- One shaft carries both legs of a toy robot on its pelvis. The legs swing on it by up to 16°.
- Datum: the robot's middle plane; distances are to each side.
- The pelvis holds the shaft between 14 and 17 mm, in seats of 5.04 mm.
- Each thigh turns on it in two 5.15 mm bores, the outer one centred at 31 mm. The thighs' outer faces lie at 32.2 mm.
- Beyond those faces there is a pocket 8 mm wide, closed by a cover that comes no nearer than 34.6 mm.
- The shaft is pushed in from the left through both legs, and must then keep both legs on.
- Worst load: a 67 N pull down one leg.
- Indoors, greased once. 200,000 a year.

Take the whole 67 N at the outer bore, 15.5 mm from the middle of the pelvis seat. That bends the shaft with 1,040 N mm, or 85 MPa at 5 mm diameter, which is modest for drawn steel wire.

At 200,000 a year the shaft is headed from wire in one blow. Turning it from bar as thick as the 7.5 mm head would waste over half the metal. Nickel plating keeps rust off.

The head, 1.6 mm high, keeps the left leg on. At the other end the shaft steps down to 4 mm with a 3.2 mm groove, rolled in, for a standard retaining washer.

From head to washer there are 64.6 mm against 64.4 mm over the thighs, so the legs swing freely. Head and tail end at about 34 mm from the middle, under the covers. The stepped and bevelled tail also leads the shaft through the thighs' four bores in a row.

CAD program (build123d, mm):

```python
"""Hip shaft. It runs through both thighs and the pelvis. Its head keeps one leg on, and a clip in its groove the other.
Z runs along the shaft toward the right leg, from 0 under the head, which is 32.3 mm left of the robot's middle plane."""

from build123d import *

HIP_D, HIP_HEAD_D, HIP_HEAD_H, HIP_SPAN, HIP_TAIL = 5, 7.5, 1.6, 64.6, 1.8  # one shaft for both legs, from its head to its clip
CLIP_GROOVE = 3.2
CLIP_SHAFT = 4
CLIP_T = 0.6
CLIP_PLAY = 0.04


def hip_profile():
    """The hip shaft as headed, before its groove is rolled."""
    r, head, tail, end = HIP_D / 2, HIP_HEAD_D / 2, CLIP_SHAFT / 2, HIP_SPAN + HIP_TAIL
    return (0, -HIP_HEAD_H), (head - 0.3, -HIP_HEAD_H), (head, 0.3 - HIP_HEAD_H), (head, 0), (r, 0), (r, HIP_SPAN - 1.1), (tail, HIP_SPAN - 0.2), (tail, end - 0.3), (tail - 0.3, end), (0, end)


with BuildPart() as shaft:
    with BuildSketch(Plane.XZ):
        Polygon(*hip_profile(), align=None)
        with Locations((CLIP_GROOVE / 2, HIP_SPAN - CLIP_PLAY)):
            Rectangle(HIP_D, CLIP_T + CLIP_PLAY, align=Align.MIN, mode=Mode.SUBTRACT)
    revolve(axis=Axis.Z)

result = shaft.part
```
